- First driver in a micro servo's gear train; it turns with the motor at up to 26,000 rpm, in both directions.
- Datum: the motor's front face, z = 0. The steel shaft is 0.8 mm and ends at z = 2.7, with a 0.88 mm knurl from 1.2 to 2.5. A fixed 3.6 mm boss surrounds it up to z = 0.7.
- Drives a nylon wheel at 5.65 mm centres, 5.22:1. That wheel has 47 teeth, module 0.2, 20 degrees, 9.7 mm over the tips, from z = 1.2 to 1.9.
- Another wheel sweeps overhead at z = 3.4.
- Torque at stall: 1.05 mN m.
- Greased, 0 to 55 degrees C, room damp.
- 1,000,000 needed yearly.

The ratio and the 47-tooth wheel fix nine teeth at module 0.2. Nine standard teeth would be undercut, so the profile is shifted by 0.76 module, which thickens the roots. The tips come to 2.44 mm.

The load is small: 1.05 mN m at a 0.91 mm rolling radius is 1.2 N. Holding the shaft is the harder task. The bore is 0.79 mm on a 0.88 mm knurl, a stretch of 11%. Nylon gives way round the ridges, where a stiffer plastic would be likelier to split. The rim under the roots is 0.33 mm.

The mesh needs only 0.7 mm of width. The pinion is 1.8 mm long, so that it grips the whole knurl and passes the wheel on both sides. It starts 0.3 mm above the motor's boss.

Moulding forms teeth and bore together. A countersink on the lower face leads the shaft in.

The part in build123d (millimetres):

```python
"""Motor pinion, with its lower face at z = 0; on the motor that face sits 1.0 mm above the motor's front face."""

from collections import namedtuple
from math import acos, cos, degrees, pi, radians, sin, tan
from build123d import *

Stage = namedtuple("Stage", "pinion wheel module angle centres shift pinion_tip_d wheel_tip_d backlash")
MOTOR_CENTRES, GEAR_CENTRES, TIP_CLEARANCE = 5.65, 5.8, 0.07
STAGES = [  # tooth counts and forms
    Stage(9, 47, 0.2, 20, MOTOR_CENTRES, 0.76, 2.44, 9.7, 0.04),
    Stage(9, 37, 0.25, 20, GEAR_CENTRES, 0.44, 2.97, 9.64, 0.04),
    Stage(7, 25, 0.355, 20, GEAR_CENTRES, 0.7, 3.56, 9.46, 0.02),
    Stage(7, 22, 0.39, 25, GEAR_CENTRES, 0.44, 3.76, 9.4, 0.015),
]
PINION_H = 1.8
PINION_BORE = 0.79
LEAD_IN = 0.1


def polar(radius, angle):
    return radius * cos(radians(angle)), radius * sin(radians(angle))


def involute(angle):
    return tan(angle) - angle


def involute_teeth(stage, count, shift, thinning, tip_d, mate_tip_d, first_tooth):
    """The outline of a spur gear with fully rounded roots; the middle of one tooth is at the angle first_tooth."""
    alpha, pitch_r, pitch = radians(stage.angle), stage.module * count / 2, 360 / count
    base_r, tip_r, root_r = pitch_r * cos(alpha), tip_d / 2, stage.centres - mate_tip_d / 2 - TIP_CLEARANCE
    thickness = stage.module * (pi / 2 + 2 * shift * tan(alpha)) - thinning

    def roll(r):
        return acos(min(base_r / r, 1))

    def half_angle(r):
        return degrees(thickness / (2 * pitch_r) + involute(alpha) - involute(roll(r)))

    def fillet_bottom(r):
        """How deep the arc reaches that touches both flanks of a gap at the radius r."""
        gap = radians(pitch / 2 - half_angle(r))
        return r * (cos(roll(r)) - sin(gap)) / cos(gap + roll(r))

    foot_r = min((root_r + (tip_r - root_r) * k / 500 for k in range(250)), key=lambda r: abs(fillet_bottom(r) - root_r))
    start_r = max(foot_r, base_r)
    radii = [start_r + (tip_r - start_r) * (k / 4) ** 1.5 for k in range(5)]
    foot, tip = half_angle(foot_r), half_angle(tip_r)
    with BuildSketch(mode=Mode.PRIVATE) as outline:
        with BuildLine():
            for middle in (first_tooth + k * pitch for k in range(count)):
                for side in (-1, 1):
                    Spline([polar(r, middle + side * half_angle(r)) for r in radii])
                    if foot_r < base_r:
                        Line(polar(foot_r, middle + side * foot), polar(base_r, middle + side * foot))
                ThreePointArc(polar(tip_r, middle - tip), polar(tip_r, middle), polar(tip_r, middle + tip))
                ThreePointArc(polar(foot_r, middle + foot), polar(root_r, middle + pitch / 2), polar(foot_r, middle + pitch - foot))
        make_face()
    return outline.sketch


def pinion_teeth(number, toward):
    """A stage's pinion, with a tooth toward its wheel."""
    stage = STAGES[number]
    return involute_teeth(stage, stage.pinion, stage.shift, 0, stage.pinion_tip_d, stage.wheel_tip_d, toward)


with BuildPart() as pinion:
    extrude(pinion_teeth(0, 0), PINION_H)
    with Locations(Plane.XY.rotated((180, 0, 0))):
        CounterSinkHole(PINION_BORE / 2, PINION_BORE / 2 + LEAD_IN, counter_sink_angle=60)

result = pinion.part
```
